- Seals a service opening in a camera gimbal's hollow arm against dust and light spray.
- The opening is 52 mm across, in a flat, painted metal face that is 86 mm across.
- It is shut by a flat metal disc, 72 mm across and 1.2 mm thick, concentric with the opening.
- Six M2.5 screws on a 61 mm circle, 60° apart, pull the disc down. Nothing else sets the gap between disc and face.
- Nothing moves in use, but the cover comes off for service and the seal should go back on.
- 50 a year.

Fifty flat seals a year do not repay a mould, so this one is cut by laser from 1.5 mm closed-cell silicone sponge sheet. Silicone recovers well after being squeezed, which suits a cover that is opened again.

The ring runs from 54 to 68 mm. Its inner edge stays 1 mm clear of the opening, and its outer edge lies 2 mm inside the disc's, so it has room to spread without showing. This gives a band 7 mm wide with the screws in its middle. Each 2.7 mm hole leaves about 2 mm of rubber on either side, and the screws keep the ring in place.

The screws are to be tightened until the ring is 1.2 mm thick, a fifth less than free. With no metal stop, that depends on the fitter's hand, so the height is checked beside each screw: the disc's outer side should stand 2.4 mm above the face.

Solid silicone would not do. At 50 Shore A, a band this wide and thin needs about 3.8 MPa for that squeeze, or 5 kN over its 1300 mm². The aluminium disc would bow between the screws by about 0.6 mm, twice the 0.3 mm squeeze, and hardly press there. Sponge needs about 0.1 MPa, some 20 N a screw, and the disc stays flat. Screws so lightly loaded need medium threadlocker.

The part in build123d (millimetres):

```python
"""Heel gasket."""

import math
from build123d import *

M25_CLEAR = 2.7
CAP_D = 72
CAP_SCREW_R = 30.5
HEEL_OPENING = 52
GASKET_T = 1.5


def polar(radius, angle):
    return radius * math.cos(math.radians(angle)), radius * math.sin(math.radians(angle))


def ring_of(radius, count, start=0):
    return [polar(radius, start + 360 / count * k) for k in range(count)]


CAP_HOLES = ring_of(CAP_SCREW_R, 6)


def ring(bore, outside, start, length):
    with BuildPart() as plain:
        with BuildSketch(Plane.XY.offset(start)):
            Circle(outside / 2)
            Circle(bore / 2, mode=Mode.SUBTRACT)
        extrude(amount=length)
    return plain.part


with BuildPart() as gasket:  # drawn free; the cap squeezes it by a fifth
    add(ring(HEEL_OPENING + 2, CAP_D - 4, 0, GASKET_T))
    with Locations(CAP_HOLES):
        Hole(M25_CLEAR / 2)

result = gasket.part
```
